A toothed rack drives each side of a moving gantry. It needs a straight, true seat on the bed's side wall, which is a welded tube and neither straight nor true.

Datum: the rack's pitch line is y = 0, with y up; the wall's face is z = 0, with z outward.
- Rack: 24 × 24 mm, teeth down, back at y = 22. Its mounting face must lie at z = 15. M6 screws at y = 14, every 125 mm, reach 13 mm past that face.
- Pinion: from z = 15 outward, its tips reach up to y = 2.
- A guide rail's seat begins at y = 66.
- Each run is 7,000 mm long and is divided into four pieces.

Peak forces: 4.2 kN along the rack, 1.6 kN pushing it up, 1.5 kN to or from the wall. 160 pieces a year.

The tooth force lifts the rack off the pinion with 1.6 kN, so I want a shoulder behind it rather than trust in screws alone. The pad is S235 flat bar, 35 mm wide and 1,750 mm long, welded to the wall with 5 mm to spare. After stress relief, one milling pass cuts the seat at 15 mm and leaves a shoulder 5 mm high at the rack's back. All the pads of a run then share one line, whatever the wall does.

The lower edge is set back to y = 4, which keeps it clear of pinion tips that reach y = 2. The upper edge is at y = 39, well below the rail's seat.

Fourteen M6 threads follow the rack's 125 mm pitch. At about 9 kN of preload and a friction of 0.15, each screw holds 1.4 kN, so four carry the 4.2 kN peak.

The model, in FreeCAD:

```python
"""X rack pad."""

import FreeCAD as App
import Part
from FreeCAD import Vector

PAD_T, SEAT = 20, 15  # welded pads are milled down to a seat, which leaves a shoulder
RACK_BACK = 22
RACK_HOLE = 14
RACK_HOLE_PITCH = 125
RACK_PAD_W, RACK_PAD_EDGE, RACK_PAD_L = 35, 4, 1750


def block(xs, ys, zs):
    """A box between two values on each axis."""
    return Part.makeBox(*(b - a for a, b in (xs, ys, zs)), Vector(xs[0], ys[0], zs[0]))


def about(middle, span):
    return (middle - span / 2, middle + span / 2)


def row(length, pitch):
    """Evenly spaced places along a length, about its middle."""
    count = round(length / pitch + 0.01)
    return [pitch * (i - (count - 1) / 2) for i in range(count)]


length = RACK_PAD_L

pad = block(about(0, length), (RACK_PAD_EDGE, RACK_PAD_EDGE + RACK_PAD_W), (0, PAD_T))
pad = pad.cut(block(about(0, length), (0, RACK_BACK), (SEAT, PAD_T)))  # seat of a 24 x 24 rack
pad = pad.cut([Part.makeCylinder(6 / 2, SEAT, Vector(x, RACK_HOLE, 0)) for x in row(length, RACK_HOLE_PITCH)])

result = pad.removeSplitter()
Part.show(result)
```
